The lower hinge of an outdoor fuse is brass, and its line clamp sits on a steel bracket. A conductor is needed between hinge and clamp.

- Current: 200 A continuous.
- Datum: the hinge bolt's axis, on the steel bracket's top face; x runs toward the insulator, z up.
- The hinge's flat underside is at z = 2, in a channel 33 mm wide whose front wall is at x = -15.
- The steel bracket is 4 mm thick. It turns down with an 8 mm outside radius, and its rear face is at x = 19.
- The clamp's seat, 24 mm high, presses on the conductor's rear face, centred at z = -30.
- M8 carriage bolts pass at the datum and, along x, at z = -30. Their square necks, up to 8.6 mm, stand 1 mm proud of the steel.
- The steel takes all mechanical load.
- Outdoors, in contact with brass and zinc.

With the steel taking the load, only current sizes this part. Pure copper (ETP) is the natural choice, at 32 × 2 mm: 200 / 64 = 3.1 A/mm², and 4.3 for the short length beside each hole. The 32 mm width fits the 33 mm channel, and the 2 mm thickness fills the space under the hinge, so the bolt clamps the joint directly.

It is a plain L, stamped and bent once. The inside radius is 8 mm, to lie on the steel's outer bend. The top leg starts at x = -11, clear of the channel's wall, and the other runs down to z = -44, 2 mm past the clamp seat. Both holes are 9 mm squares, since the bolts' necks reach 1 mm into the copper. A tin coat protects the joints against brass and zinc.

The part in FreeCAD (millimetres):

```python
"""Lower strap."""

import math

import FreeCAD as App
import Part
from FreeCAD import Vector

NECK_HOLE = 9
LEAF_T = 2
BAR_T = 4
BAR_R = 4
TERMINAL_W = 32
STRAP_T = LEAF_T
LOWER_CLAMP = (17, -30)
STRAP_X = LOWER_CLAMP[0] + (BAR_T + STRAP_T) / 2
STRAP_PATH = [(-11, STRAP_T / 2), (STRAP_X, STRAP_T / 2), (STRAP_X, -44)]


def band(path, thickness, radius):
    """The edge view of a strip that is bent along its middle line."""
    (x0, z0), (x1, z1), (x2, z2) = path
    t = thickness / 2
    outer = radius + thickness
    # centre of the bend
    cx = x1 - t - radius
    cz = z1 - t - radius
    k = math.sqrt(0.5)

    a = Vector(x0, 0, z0 + t)
    b = Vector(cx, 0, cz + outer)
    c = Vector(cx + outer, 0, cz)
    d = Vector(x2 + t, 0, z2)
    e = Vector(x2 - t, 0, z2)
    f = Vector(cx + radius, 0, cz)
    g = Vector(cx, 0, cz + radius)
    h = Vector(x0, 0, z0 - t)
    outer_mid = Vector(cx + outer * k, 0, cz + outer * k)
    inner_mid = Vector(cx + radius * k, 0, cz + radius * k)

    edges = [
        Part.LineSegment(a, b).toShape(),
        Part.Arc(b, outer_mid, c).toShape(),
        Part.LineSegment(c, d).toShape(),
        Part.LineSegment(d, e).toShape(),
        Part.LineSegment(e, f).toShape(),
        Part.Arc(f, inner_mid, g).toShape(),
        Part.LineSegment(g, h).toShape(),
        Part.LineSegment(h, a).toShape(),
    ]
    return Part.Face(Part.Wire(edges))


def bent_strip(path, thickness, radius, width, corner):
    """A bent strip whose four corners are rounded."""
    face = band(path, thickness, radius)
    face.translate(Vector(0, -width / 2, 0))
    strip = face.extrude(Vector(0, width, 0))
    corners = [Vector(x, y, z) for x, z in (path[0], path[-1]) for y in (-width / 2, width / 2)]
    edges = [e for e in strip.Edges
             if any(e.CenterOfMass.distanceToPoint(c) < 1e-4 for c in corners)]
    return strip.makeFillet(corner, edges)


path = STRAP_PATH
clamp = LOWER_CLAMP
thickness = STRAP_T
radius = BAR_R + BAR_T
width = TERMINAL_W

bracket = bent_strip(path, thickness, radius, width, BAR_T)
half = NECK_HOLE / 2
for centre in (Vector(0, 0, path[0][1]), Vector(path[1][0], 0, clamp[1])):
    hole = Part.makeBox(NECK_HOLE, NECK_HOLE, NECK_HOLE, centre - Vector(half, half, half))
    bracket = bracket.cut(hole)

result = bracket
Part.show(result)
```
